- Body of a pneumatic two-jaw gripper: cylinder, jaw guide and robot mount in one.
- Datum: centre of the jaw face; x along jaw travel, depth toward the robot.
- Jaws: 48.5 mm wide bodies, back at depth 49.5; three ribs a side at depths 20.5, 32 and 43.5, 8.5 mm thick at the root, 10 high, 15° flanks. They reach x = 159 when open.
- Wedge, 104 x 39 mm, stops at depth 52.5. Its rod runs in a pressed 38 mm bush.
- Oval piston, 150 x 120 mm, R54, stops at depth 67 on a face up to 116 x 52 mm.
- Cover: 10 mm thick, flush with the robot face at depth 122.
- Air: two G1/4 ports in the front, y = -70, at x ±53, depth 92.
- Switches: two of 8 mm at x ±112.5, y -12, which stop 1 mm short of steel flags on the jaws. The flags' tops run at depth 49.6. Or two magnetic ones of 4 mm, in upright slots in the front at x ±3.
- Dust covers: 3.42 mm sheets on the jaw face and both ends, held by M4 screws.
- Robot: M16 at x ±90, y ±48; or two M16 side screws at x ±90, depth 77.
- Loads: 8 bar; 3,000 N per jaw, 350 mm outside the face.
- Room: 350 x 155 mm. Dust and spray. 300 a year.

The body must be light, hold M16 threads and give steel jaws a hard track. I mill it from a 7075-T6 block, broach the guide, polish the bore and hard anodise everything. At 300 a year a casting die wouldn't pay, as all these faces need cutting anyway.

The length is 320 mm, so the open jaws stay inside by 1 mm and keep their full bearing. The tip load, 382 mm from the middle rib, then peaks at about 8 MPa on the flanks.

The side screws decide the cylinder's surroundings. Their heads sink in 25 mm counterbores, which leave 2.5 mm of wall to the bore and 2.5 mm to the outside of the 210 mm long cylinder section. Beyond that section the body drops to 69 mm.

Between bore and channel the floor is 6 mm. Over the wedge's well a boss thickens it to 14.5 mm, which seats the bush and stops the piston. The side walls are 10 mm at the bore's flats, but the two switch slots cut the front one to 4.85 mm, and to 4.05 mm at the bore's widened mouth.

The model, in FreeCAD:

```python
"""Housing."""

import FreeCAD as App
import Part
from FreeCAD import Vector
from math import cos, radians, sin, tan

G14 = 13.157  # G1/4 pipe thread, ISO 228
THREADS = {3: (0.5, 2.5), 4: (0.7, 3.3), 5: (0.8, 4.2), 8: (1.25, 6.8), 12: (1.75, 10.2), 16: (2, 14), G14: (1.337, 11.8)}
CLEARANCE = {3: 3.4, 4: 4.5, 5: 5.5, 8: 9, 12: 13, 16: 17}
DRILL_POINT = 140
LEAD_IN, SEAM = 0.5, 0.4  # chamfers of fits, and of edges that show
LENGTH, HEIGHT = 320, 122
WIDTH = 140
CYLINDER_L, SHOULDER_Z = 210, 69
CORNER_L, CORNER_W = 21.5, 12.5  # upright corner chamfers
EDGE_CHAMFER = 11  # along the jaw face
CROSS_X, CROSS_Z, CROSS_BORE_D, CROSS_BORE_DEPTH = 90, 77, 25, 85  # side mounting, for ISO 4762 M16
MOUNT_Y, MOUNT_THREAD = 48, 26  # base mounting, M16 on 180 x 96
MOUNT_BORE_D, MOUNT_BORE_DEPTH = 20, 50  # the same holes from the jaw side, for ISO 4762 M12
MOUNTS = [(sx * CROSS_X, sy * MOUNT_Y) for sx, sy in ((-1, -1), (1, 1), (1, -1), (-1, 1))]  # the first two have sleeve seats
PORT_X, PORT_Z, PORT_THREAD, PORT_DEPTH = 53, 92, 11, 14  # G1/4: A on the left opens, B on the right closes
PURGE_Z = 26
PURGE_THREAD = 8
RECESS_W, RECESS_DEPTH, RECESS_R, RECESS_BLEND, RECESS_END_Z = 12, 1, 3.5, 0.75, 36.5  # round the sensor slots
SLOT_X, SLOT_END_Z, SLOT_END_R = 3, 38, 1.2
SWITCH_BORE_D, SWITCH_DEPTH = 4.3, 3  # C-slot for 4 mm round magnetic switches, over its whole length
SLOT_FLANK = 20  # straight flanks close in to the slot's mouth
LABEL_L, LABEL_W, LABEL_T, LABEL_X, LABEL_PLAY = 44, 12.5, 0.5, -51.5, 0.2
GUIDE_W, GUIDE_DEPTH = 49, 50
RIB_H, RIB_ROOT, RIB_FLANK, RIB_PITCH, RIB_MIDDLE_Z = 10, 8.5, 15, 11.5, 32
RIB_Z = [RIB_MIDDLE_Z + k * RIB_PITCH for k in (-1, 0, 1)]
STROKE, SLIDE_ANGLE = 35, 45  # a jaw's stroke; the slides' angle from the piston's axis
TRAVEL = round(STROKE / tan(radians(SLIDE_ANGLE)), 2)
NOSE_Z = 35.5
WEDGE_H = 17
WELL_L, WELL_W, WELL_R = 112, 41, 6.5  # the wedge's room in the channel's floor
WELL_Z = NOSE_Z + WEDGE_H  # the wedge stops here with the jaws closed, and the piston stays off the cover
BUSH_D = 38
BUSH_SEAT_D, BUSH_SEAT_DEPTH = 43.5, 2.2
BORE_L, BORE_W, BORE_R, BORE_FLOOR_Z = 150, 120, 54, 56  # polished to Ra 0.4
RELIEF, RELIEF_Z = 0.8, 105  # the bore's mouth is wider, so that the piston's seal passes port A's slit without touching
BORE_LEAD_IN, RAMP_ANGLE = 0.6, 30
BOSS_L = 116
BOSS_W = 52
BOSS_R = 14
DISH_Z = 102
BOSS_Z = DISH_Z - TRAVEL  # the piston stops here with the jaws open
AIR_Y, AIR_D = -57.5, 5  # upright drillings behind the ports
SLIT_X, SLIT_Y, SLIT_D, SLIT_W = 44.3, -48.5, 26, 2.5  # from the drillings into the bore
COVER_L = 140
COVER_T = 10
SEAT_Z = HEIGHT - COVER_T
WAIST_X, WAIST_FROM_Y, WAIST_TO_Y, WAIST_R, STEP_Y = 75.5, 54, 40, 10, 62  # between the corner screws and the sleeve seats
BULGE_X, BULGE_Y, BULGE_R, BULGE_BLEND = 94, 16, 40, 20  # follows the bore's ends
COVER_SCREWS = [(way * x, y) for way in (-1, 1) for x, y in ((65, -50), (83, 0), (65, 50))]  # M8
COVER_THREAD = 17.5
AIR_WAYS = [(-PORT_X, RELIEF_Z, PORT_Z), (PORT_X, BORE_FLOOR_Z, BORE_FLOOR_Z + 1)]  # x, slit's floor, drilling's end
SLEEVE_D = 22
SLEEVE_SEAT = 4.2
FLAG_Z = 49.6
END_SCREWS = [(y, z) for y in (-43, 43) for z in (9, 47)]  # M4
END_RELIEF, END_THREAD = 8, 16  # the thread starts deep in the housing, so that a screw stretches over 2.3 d and keeps its preload
PLATE_SCREWS = [(sx * x, y) for sx in (-1, 1) for x in (22, 66, 136) for y in (-40, 40)]  # M4
SHEET_THREAD = 10
SENSOR_X = 112.5
SENSOR_Y = -12
SENSOR_HOLE_D, SENSOR_STOP_D, SENSOR_GAP = 8.1, 6.8, 1  # a shoulder stops the switch's rim, or the sealing bolt
SENSOR_STOP_Z = FLAG_Z + SENSOR_GAP
FIXING_X = 1
FIXING_Y = 11.5
FIXING_THREAD = 11


def drill_depth(d, thread):
    """Full-diameter depth of the tap drill under a thread of that length."""
    return thread + 2 * THREADS[d][0]


def point_length(d):
    return d / 2 / tan(radians(DRILL_POINT / 2))


def drilling(*corners, pointed=False):
    """A round hole down from the face, through corners (diameter, depth); pointed, it ends in the drill's cone."""
    d, depth = corners[-1]
    end = depth + (point_length(d) if pointed else 0)
    points = [Vector(0, 0, 0), *[Vector(w / 2, 0, -z) for w, z in corners], Vector(0, 0, -end), Vector(0, 0, 0)]
    return Part.Face(Part.makePolygon(points)).revolve(Vector(0, 0, 0), Vector(0, 0, 1), 360)


def mouth(d, lead):
    return [(d + 2 * lead, 0), (d, lead)] if lead else [(d, 0)]


def plain_hole(d, depth, lead=0, pointed=False):
    return drilling(*mouth(d, lead), (d, depth), pointed=pointed)


def tapped_hole(d, thread, depth=None, lead=0):
    core = THREADS[d][1]
    return drilling(*mouth(d, lead), (d, thread), (core, thread), (core, depth or drill_depth(d, thread)), pointed=True)


def top(x, y, z):
    return App.Placement(Vector(x, y, z), App.Rotation())


def under(x, y, z):
    return App.Placement(Vector(x, y, z), App.Rotation(Vector(1, 0, 0), 180))


def side(x, z, way=-1):
    """On the housing's front, or with way = 1 on its back."""
    return App.Placement(Vector(x, way * WIDTH / 2, z), App.Rotation(Vector(1, 0, 0), -90 * way))


def end(y, z, way):
    """On the housing's right end, or with way = -1 on its left."""
    return App.Placement(Vector(way * LENGTH / 2, y, z), App.Rotation(Vector(0, 1, 0), 90 * way))


def placed(shape, *places):
    """A copy of the shape at each place."""
    return [shape.transformed(place.toMatrix()) for place in places]


def oval(grow=0):
    """Length, width and radius of the cylinder's oval, grown all round."""
    return BORE_L + 2 * grow, BORE_W + 2 * grow, BORE_R + grow


def guide_outline(floor, side_play=0, flank_play=0, face=0):
    """Corners (y, z) of the multi-tooth section."""
    root, tip = GUIDE_W / 2 - side_play, GUIDE_W / 2 + RIB_H - side_play
    wide, narrow = (RIB_ROOT / 2 - (y - GUIDE_W / 2) * tan(radians(RIB_FLANK)) - flank_play / cos(radians(RIB_FLANK)) for y in (root, tip))
    ribs = [corner for z in RIB_Z for corner in ((root, z - wide), (tip, z - narrow), (tip, z + narrow), (root, z + wide))]
    right = [(root, face), *ribs, (root, floor)]
    return right + [(-y, z) for y, z in reversed(right)]


def plan_outline():
    """Corners (x, y) of the guide section."""
    x, y = LENGTH / 2, WIDTH / 2
    right = [(x - CORNER_L, -y), (x, CORNER_W - y), (x, y - CORNER_W), (x - CORNER_L, y)]
    return right + [(-u, -v) for u, v in right]


def cover_outline(play=0, width=WIDTH):
    """Corners (x, y, radius) of the cylinder cover, or of its seat."""
    half = [(COVER_L / 2, width / 2, 0), (COVER_L / 2, STEP_Y, BULGE_BLEND), (WAIST_X, WAIST_FROM_Y, WAIST_R), (WAIST_X, WAIST_TO_Y, BULGE_BLEND), (BULGE_X, BULGE_Y, BULGE_R)]
    right = [(x - play, -y, r) for x, y, r in half] + [(x - play, y, r) for x, y, r in reversed(half)]
    return right + [(-u, -v, r) for u, v, r in right]


def rounded_wire(corners, z=0):
    """The closed outline with corners (x, y, radius), at height z."""
    points = [Vector(x, y, z) for x, y, r in corners]
    arcs = []
    for i, p in enumerate(points):
        r = corners[i][2]
        back = (points[i - 1] - p).normalize()
        ahead = (points[(i + 1) % len(points)] - p).normalize()
        half = back.getAngle(ahead) / 2
        reach = r / tan(half)
        middle = p + (back + ahead).normalize() * (r / sin(half) - r)
        arcs.append((p + back * reach, middle, p + ahead * reach))
    edges = []
    for i, arc in enumerate(arcs):
        edges.append(Part.LineSegment(arcs[i - 1][2], arc[0]).toShape())
        if corners[i][2]:
            edges.append(Part.Arc(*arc).toShape())
    return Part.Wire(edges)


def rounded_rectangle(length, width, r, z=0, y=0):
    """The outline centred on x = 0 and y, at height z."""
    u, v = length / 2, width / 2
    return rounded_wire([(-u, y - v, r), (u, y - v, r), (u, y + v, r), (-u, y + v, r)], z)


def prism(wire, height):
    return Part.Face(wire).extrude(Vector(0, 0, height))


def bar(corners):
    """A section with corners (y, z), over the housing's whole length."""
    points = [Vector(-LENGTH / 2, y, z) for y, z in corners]
    return Part.Face(Part.makePolygon(points + points[:1])).extrude(Vector(LENGTH, 0, 0))


def round_edges(part, z):
    """The edges that lie at height z."""
    return [e for e in part.Edges if abs(e.CenterOfMass.z - z) < 0.01]


def slot_recess():
    """The shallow recess round the sensor slots; the origin is in the housing's face, at its end."""
    recess = prism(rounded_rectangle(RECESS_W, HEIGHT, RECESS_R, y=HEIGHT / 2), -RECESS_DEPTH)
    return recess.makeFillet(RECESS_BLEND, round_edges(recess, -RECESS_DEPTH))


def sensor_slot():
    """A C-slot that opens toward -y; the origin is on the switch's axis, at the slot's end."""
    r, a, out = SWITCH_BORE_D / 2, radians(SLOT_FLANK), SWITCH_DEPTH - RECESS_DEPTH / 2
    root, lip = (r * cos(a), -r * sin(a)), (r / cos(a) - out * tan(a), -out)
    right, left = Vector(root[0], root[1], 0), Vector(-root[0], root[1], 0)
    flanks = Part.makePolygon([right, Vector(lip[0], lip[1], 0), Vector(-lip[0], lip[1], 0), left])
    arc = Part.Arc(left, Vector(0, r, 0), right).toShape()
    slot = prism(Part.Wire(flanks.Edges + [arc]), HEIGHT)
    return slot.makeFillet(SLOT_END_R, sorted(round_edges(slot, 0), key=lambda e: e.CenterOfMass.y)[1:])


def label_recess():
    """The name plate's recess; the origin is in the housing's face, at its middle."""
    u, r = (LABEL_L - LABEL_W) / 2, LABEL_W / 2 + LABEL_PLAY
    outline = Part.Wire([
        Part.LineSegment(Vector(-u, -r, 0), Vector(u, -r, 0)).toShape(),
        Part.Arc(Vector(u, -r, 0), Vector(u + r, 0, 0), Vector(u, r, 0)).toShape(),
        Part.LineSegment(Vector(u, r, 0), Vector(-u, r, 0)).toShape(),
        Part.Arc(Vector(-u, r, 0), Vector(-u - r, 0, 0), Vector(-u, -r, 0)).toShape(),
    ])
    return prism(outline, -LABEL_T)


plan = [Vector(x, y, 0) for x, y in plan_outline()]
housing = prism(Part.makePolygon(plan + plan[:1]), SHOULDER_Z)
housing = housing.fuse(Part.makeBox(CYLINDER_L, WIDTH, HEIGHT - SHOULDER_Z, Vector(-CYLINDER_L / 2, -WIDTH / 2, SHOULDER_Z)))
housing = housing.removeSplitter()

cuts = [bar(guide_outline(GUIDE_DEPTH))]
for y in (-WIDTH / 2, WIDTH / 2):
    cuts.append(bar([(y + EDGE_CHAMFER, 0), (y, EDGE_CHAMFER), (y - EDGE_CHAMFER, 0), (y, -EDGE_CHAMFER)]))

# Cover seat, oval bore with its relief and ramps, the wedge's well and the seat of the rod's bush
cuts.append(prism(rounded_wire(cover_outline(), SEAT_Z), COVER_T))
bore = prism(rounded_rectangle(*oval(), BORE_FLOOR_Z), SEAT_Z - BORE_FLOOR_Z)
boss = prism(rounded_rectangle(BOSS_L, BOSS_W, BOSS_R, BORE_FLOOR_Z), BOSS_Z - BORE_FLOOR_Z)
cuts.append(bore.cut(boss))
cuts.append(prism(rounded_rectangle(*oval(RELIEF), RELIEF_Z), SEAT_Z - RELIEF_Z))
for z, grow, size in ((RELIEF_Z, RELIEF, RELIEF), (SEAT_Z, RELIEF + BORE_LEAD_IN, BORE_LEAD_IN)):
    wide = rounded_rectangle(*oval(grow), z)
    narrow = rounded_rectangle(*oval(grow - size), z - size / tan(radians(RAMP_ANGLE)))
    cuts.append(Part.makeLoft([wide, narrow], True, True))
cuts.append(prism(rounded_rectangle(WELL_L, WELL_W, WELL_R, GUIDE_DEPTH), WELL_Z - GUIDE_DEPTH))
wide = rounded_rectangle(WELL_L + 2 * LEAD_IN, WELL_W + 2 * LEAD_IN, WELL_R + LEAD_IN, GUIDE_DEPTH)
narrow = rounded_rectangle(WELL_L, WELL_W, WELL_R, GUIDE_DEPTH + LEAD_IN)
cuts.append(Part.makeLoft([wide, narrow], True, True))
cuts += placed(plain_hole(BUSH_SEAT_D, BUSH_SEAT_DEPTH), top(0, 0, BOSS_Z))
cuts += placed(plain_hole(BUSH_D, BOSS_Z - WELL_Z, LEAD_IN), top(0, 0, BOSS_Z - BUSH_SEAT_DEPTH))
cuts += placed(tapped_hole(8, COVER_THREAD), *[top(x, y, SEAT_Z) for x, y in COVER_SCREWS])

# Air: port, upright drilling, slit into the bore
for x, slit_z, end_z in AIR_WAYS:
    cuts += placed(tapped_hole(G14, PORT_THREAD, PORT_DEPTH, LEAD_IN), side(x, PORT_Z))
    cuts += placed(plain_hole(AIR_D, SEAT_Z - end_z, pointed=True), top(x, AIR_Y, SEAT_Z))
    cuts.append(Part.makeCylinder(SLIT_D / 2, SLIT_W, Vector(SLIT_X * x / PORT_X, SLIT_Y, slit_z)))
cuts += placed(tapped_hole(5, PURGE_THREAD, (WIDTH - GUIDE_W) / 2, SEAM), side(0, PURGE_Z), side(0, PURGE_Z, 1))

# Mounting holes
crosses = [side(-CROSS_X, CROSS_Z), side(CROSS_X, CROSS_Z)]
cuts += placed(plain_hole(CROSS_BORE_D, CROSS_BORE_DEPTH, SEAM), *crosses)
cuts += placed(plain_hole(CLEARANCE[16], WIDTH), *crosses)
cuts += placed(tapped_hole(16, MOUNT_THREAD, HEIGHT - MOUNT_BORE_DEPTH, LEAD_IN), *[top(x, y, HEIGHT) for x, y in MOUNTS])
cuts += placed(plain_hole(MOUNT_BORE_D, MOUNT_BORE_DEPTH, LEAD_IN), *[under(x, y, 0) for x, y in MOUNTS])
sleeves = [*[top(x, y, HEIGHT) for x, y in MOUNTS[:2]], side(-CROSS_X, CROSS_Z, 1), side(CROSS_X, CROSS_Z, 1)]
cuts += placed(plain_hole(SLEEVE_D, SLEEVE_SEAT, LEAD_IN), *sleeves)  # sleeve seats

# Front: sensor slots and the name plate's recess
cuts += placed(slot_recess(), side(0, RECESS_END_Z))
cuts += placed(sensor_slot(), *[top(x, SWITCH_DEPTH - WIDTH / 2, SLOT_END_Z) for x in (-SLOT_X, SLOT_X)])
cuts += placed(label_recess(), side(LABEL_X, PURGE_Z))

# Holes for the sensor brackets and the dust cover
for way in (-1, 1):
    sensor = top(way * SENSOR_X, SENSOR_Y, SHOULDER_Z)
    cuts += placed(plain_hole(SENSOR_HOLE_D, SHOULDER_Z - SENSOR_STOP_Z, LEAD_IN), sensor)
    cuts += placed(plain_hole(SENSOR_STOP_D, SHOULDER_Z - GUIDE_DEPTH), sensor)
    cuts += placed(tapped_hole(5, FIXING_THREAD), top(way * (SENSOR_X + FIXING_X), SENSOR_Y + FIXING_Y, SHOULDER_Z))
    ends = [end(y, z, way) for y, z in END_SCREWS]
    cuts += placed(tapped_hole(4, END_THREAD), *ends)
    cuts += placed(plain_hole(CLEARANCE[4], END_RELIEF, pointed=True), *ends)
cuts += placed(tapped_hole(4, SHEET_THREAD), *[under(x, y, 0) for x, y in PLATE_SCREWS])

for tool in cuts:
    housing = housing.cut(tool)

result = housing.removeSplitter()
Part.show(result)
```
